Right end wall of the electronics box of a space robot arm. It joins four covers, and carries and cools two card decks.

Datum: lower front corner. Sizes in mm.
- Height 293.6 and depth 307.95, fixed by the covers.
- Cover screws are M6, in a line 15 from the outer face. Top and bottom covers: 30.65, 155.65 and 280.65 from the front. Front and rear covers: 31.8, 206.8 and 271.8 up.
- The decks are 16 thick and butt against the inner face, centred 29 and 264.6 up. Each has M5 threads 12 deep, at 141.35 and 251.35 from the front.
- A blanket lies flat on the outer face.
- Load: 978 N along the wall, on a handrail 214 above its upper edge.
- Vacuum; one a year; as light as is practical.

Threads in all four edges and a flat path for heat call for a solid wall, so it is milled from 6061-T6 plate. It is 30 mm thick, with the cover screws in its middle. The handrail's load gives 210 N m. Over the 250 mm between the outer screws that pulls 840 N on one M6, in a thread 20 mm deep.

Two pockets in the inner face, each 120 x 180 mm and 18 mm deep, take out about 2 kg and leave 12 mm of wall. They end where the other features need metal. At front and rear over 25 mm stays for the edge holes, which are 22.5 mm deep with their drill points' room. Above and below, the decks meet the full thickness, so their heat has a thick way out.

The decks' M5 screws are sunk 15 mm from outside. A 25 mm screw then reaches 10 mm into the deck, and the blanket lies flat over its head.

The model, in build123d:

```python
"""Side wall, drawn where it stands in the arm: x runs to the outer face at 646, y to the rear and z up. The brief's lower front corner is at y = 699.35, z = 290.7."""

import math
from dataclasses import dataclass
from build123d import *

BOOM_RISE = 180  # upper boom and J1 above the output faces of J2 and J3
LIMITS = (150, 120, 150, 120, 90, 170)  # J1 to J6, each way from the middle of the range; within them the controller keeps the tool off the base
PITCH = {3: 0.5, 4: 0.7, 5: 0.8, 6: 1, 8: 1.25, 10: 1.5, 16: 2}
CLEARANCE = {3: 3.4, 4: 4.5, 5: 5.5, 6: 6.6, 8: 9, 10: 11}
COUNTERBORE = {3: 6.2, 4: 8, 5: 10, 6: 11, 8: 15}
TOP = (Align.CENTER, Align.CENTER, Align.MAX)
FLIP = Rot(180, 0, 0)


def evenly(count, first=0):
    return [first + 360 * k / count for k in range(count)]


def facing_up(points, z):
    return [Pos(x, y, z) for x, y in points]


def facing_down(points, z):
    return [Pos(x, y, z) * FLIP for x, y in points]


def facing(point, way):
    """A place at point whose z looks along way."""
    return Plane(origin=point, z_dir=way).location


def drill(places, d, depth):
    with Locations(places):
        Cylinder(d / 2, depth, align=TOP, mode=Mode.SUBTRACT)


def tap(places, m, depth, through=False):
    """Tapped holes; a blind one is drilled 2.5 pitches deeper than its thread."""
    drill(places, m, depth)
    if not through:
        drill(places, round(m - PITCH[m], 1), depth + 2.5 * PITCH[m])


def counterbore(places, m, sunk, depth):
    drill(places, COUNTERBORE[m], sunk)
    drill(places, CLEARANCE[m], depth)


DOWEL_D = 6
STOP_MARGIN = 9  # degrees from the end of the range to the middle of a stop pin
BEARING_Z = 23
HUB_NOSE = 12
CUP_WASHER_T = 3
GEAR_PIN_L, CUP_PIN_SUNK = 16, 1  # a cup's dowel ends under the washer's face
MOTOR_LENGTH = 50
MOTOR_WALL = 8
SHIELD_T = 12
SHIELD_SPIGOT = 2
BRAKE_L = 29
READER_PLATE_T = 5
ENCODER_H = 17
SCALE_W, SCALE_T, SCALE_SUNK, SCALE_GAP = 5.5, 1.5, 1, 0.5  # the output encoder's ring, in a rebate of the hub
SCALE_READER_T = 4.5
SCALE_LEAD_D = 3.5


@dataclass(frozen=True)
class Joint:
    size: str
    od: float  # gear housing and bracket ring
    length: float  # output face to the top of the cap
    bearing: tuple  # bore, outside and width of each main bearing
    spacer: float
    flange_d: float
    spigot_d: float
    hub_bore: float
    out_m: int
    out_pcd: float
    out_angles: tuple
    bolt_pcd: float  # screws of clamp ring, bracket and cap
    gear_size: int
    ratio: int
    spline: tuple  # outside, width, bolt circle and screw of the circular spline
    pitch_d: float
    cup_depth: float
    cup_boss: tuple  # outside, bore, thickness, bolt circle
    cup_screw: tuple  # thread and length
    gear_pin: float  # dowels of cup and circular spline
    cup_pin_pcd: float
    wave_hub: tuple  # outside, height over the spline, bore
    key: tuple  # width, length, depth in the shaft
    front_bearing: str
    stator: tuple  # outside, bore, stack, end winding, rim
    stack_rise: float  # stack over the motor housing's face
    rotor_bore: float
    face_z: float  # where the bracket ring seats
    eye_bore: float
    eye_h: float
    eye_m: int
    eye_angles: tuple
    foot_x: float  # axis to the face of the bracket's foot
    foot_z: float
    foot_w: float
    foot_t: float
    socket_at: tuple  # angle and height of the cable socket on the cap
    stop_angles: tuple
    stop_depth: float
    brake: float  # N m on the motor's shaft

    second_bearing_z = property(lambda j: BEARING_Z + j.bearing[2] + j.spacer)
    nut_z = property(lambda j: j.second_bearing_z + j.bearing[2])
    stop_pcd = property(lambda j: j.flange_d + 2 * DOWEL_D)
    nut_thread = property(lambda j: j.bearing[0] - 2)
    inner_lip = property(lambda j: j.bearing[0] + 0.36 * (j.bearing[1] - j.bearing[0]))
    outer_lip = property(lambda j: j.bearing[1] - 0.32 * (j.bearing[1] - j.bearing[0]))
    hub_top = property(lambda j: j.nut_z + HUB_NOSE)
    scale_bore = property(lambda j: j.nut_thread - 1 - 2 * SCALE_W)
    scale_z = property(lambda j: j.hub_top - SCALE_SUNK)
    scale_reader_z = property(lambda j: j.scale_z + SCALE_T + SCALE_GAP)
    ceiling_z = property(lambda j: j.scale_reader_z + SCALE_READER_T)
    scale_lead_r = property(lambda j: j.spline[0] / 2 + 1 + SCALE_LEAD_D / 2)
    cup_pin_depth = property(lambda j: GEAR_PIN_L + CUP_PIN_SUNK - CUP_WASHER_T - j.cup_boss[2])
    spline_z = property(lambda j: j.hub_top + j.cup_depth)
    motor_z = property(lambda j: j.spline_z + j.spline[1])
    wave_top = property(lambda j: j.motor_z + j.wave_hub[1])
    front_bearing_z = property(lambda j: j.wave_top + 3)
    motor_d = property(lambda j: j.stator[0] + 2 * MOTOR_WALL)
    stack_z = property(lambda j: j.motor_z + j.stack_rise)
    shield_z = property(lambda j: j.motor_z + MOTOR_LENGTH)
    rear_bearing_z = property(lambda j: j.shield_z - SHIELD_SPIGOT)
    brake_z = property(lambda j: j.shield_z + SHIELD_T)
    encoder_z = property(lambda j: j.brake_z + BRAKE_L + READER_PLATE_T)
    hex_z = property(lambda j: j.encoder_z + ENCODER_H + 3)
    cap_z = property(lambda j: j.face_z + j.eye_h)
    eye_sunk = property(lambda j: j.eye_h - 20)


LARGE = Joint(size="Large", od=156, length=258, bearing=(100, 125, 13), spacer=22, flange_d=110, spigot_d=72, hub_bore=62,
              out_m=6, out_pcd=92, out_angles=tuple(evenly(12, 15)), bolt_pcd=141,
              gear_size=32, ratio=130, spline=(110, 14, 100, 5), pitch_d=81.3, cup_depth=23.8, wave_hub=(31, 6.2, 14), key=(5, 12, 3),
              cup_boss=(52, 26, 7, 40), cup_screw=(8, 25), gear_pin=5, cup_pin_pcd=45,
              front_bearing="6003", stator=(70, 51, 10, 5, 2), stack_rise=30, rotor_bore=40,
              face_z=120, eye_bore=122, eye_h=64, eye_m=6, eye_angles=tuple(evenly(8, 22.5)), foot_x=100, foot_z=BOOM_RISE, foot_w=120, foot_t=20,
              socket_at=(0, 202), stop_angles=(LIMITS[1] + STOP_MARGIN, LIMITS[0] + STOP_MARGIN), stop_depth=8, brake=0.9)
BOARD_T = 1.6
BOX_X, BOX_Y, BOX_Z = (LARGE.foot_x, 646), (693, 1020), (278, 597)
FRAME_T, SIDE_T, COVER_T, FRONT_T = 36, 30, 12.7, 6.35
WALL_Y, WALL_Z = (BOX_Y[0] + FRONT_T, BOX_Y[1] - COVER_T), (BOX_Z[0] + COVER_T, BOX_Z[1] - COVER_T)
WALL_XS = (BOX_X[0] + FRAME_T / 2, BOX_X[1] - SIDE_T / 2)
INNER_X = (BOX_X[0] + FRAME_T, BOX_X[1] - SIDE_T)
BOX_MID_Z = sum(BOX_Z) / 2
COVER_SCREWS = [(x, y) for x in WALL_XS for y in (730, 855, 980)]
END_SCREWS = [(x, z) for x in WALL_XS for z in (BOX_MID_Z - 115, BOX_MID_Z + 60, BOX_MID_Z + 125)]
SIDE_POCKETS = [(y, BOX_MID_Z, 120, 180) for y in (785, 921)]
POCKET_DEPTH = 18
CARD_H = 233
DECK_T = 16
DECK_L = 160
DECK_SLOT_DEPTH = 7
CARD_PLAY = 0.3
DECK_SCREW_GRIP = 15
BACKPLANE_STANDOFF = 12
EDGE_SOCKET = (9, 62, 15)
BACKPLANE_Y = WALL_Y[1] - BACKPLANE_STANDOFF  # its rear face
CARD_END_Y = BACKPLANE_Y - BOARD_T - EDGE_SOCKET[2] - 3  # the cards' rear edge, behind which the tab stands
DECK_SCREWS = [(CARD_END_Y - y, BOX_MID_Z + side * (CARD_H / 2 + DECK_T / 2 - DECK_SLOT_DEPTH + CARD_PLAY)) for y in (25, DECK_L - 25) for side in (1, -1)]


def span(x, y, z):
    """A block between three pairs of limits."""
    with Locations((x[0], y[0], z[0])):
        Box(x[1] - x[0], y[1] - y[0], z[1] - z[0], align=Align.MIN)


def end_wall(x, pockets, inner_face, outer_face):
    """An end wall of the box: the slab, its pockets and the holes for covers and card decks."""
    span(x, WALL_Y, WALL_Z)
    middle, way = sum(x) / 2, math.copysign(1, outer_face - inner_face)
    with BuildSketch(Plane.YZ.offset(inner_face)) as sketch:
        for y, z, width, height in pockets:
            with Locations((y, z)):
                RectangleRounded(width, height, 12)
    extrude(sketch.sketch, amount=way * POCKET_DEPTH, mode=Mode.SUBTRACT)
    tap([at for z, side in zip(WALL_Z, (facing_down, facing_up)) for at in side([p for p in COVER_SCREWS if p[0] == middle], z)], 6, 20)
    tap([facing((middle, y, z), (0, side, 0)) for y, side in zip(WALL_Y, (-1, 1)) for at_x, z in END_SCREWS if at_x == middle], 6, 20)
    counterbore([facing((outer_face, y, z), (way, 0, 0)) for y, z in DECK_SCREWS], 5, x[1] - x[0] - DECK_SCREW_GRIP, x[1] - x[0])


with BuildPart() as wall:
    end_wall((INNER_X[1], BOX_X[1]), SIDE_POCKETS, INNER_X[1], BOX_X[1])

result = wall.part
```
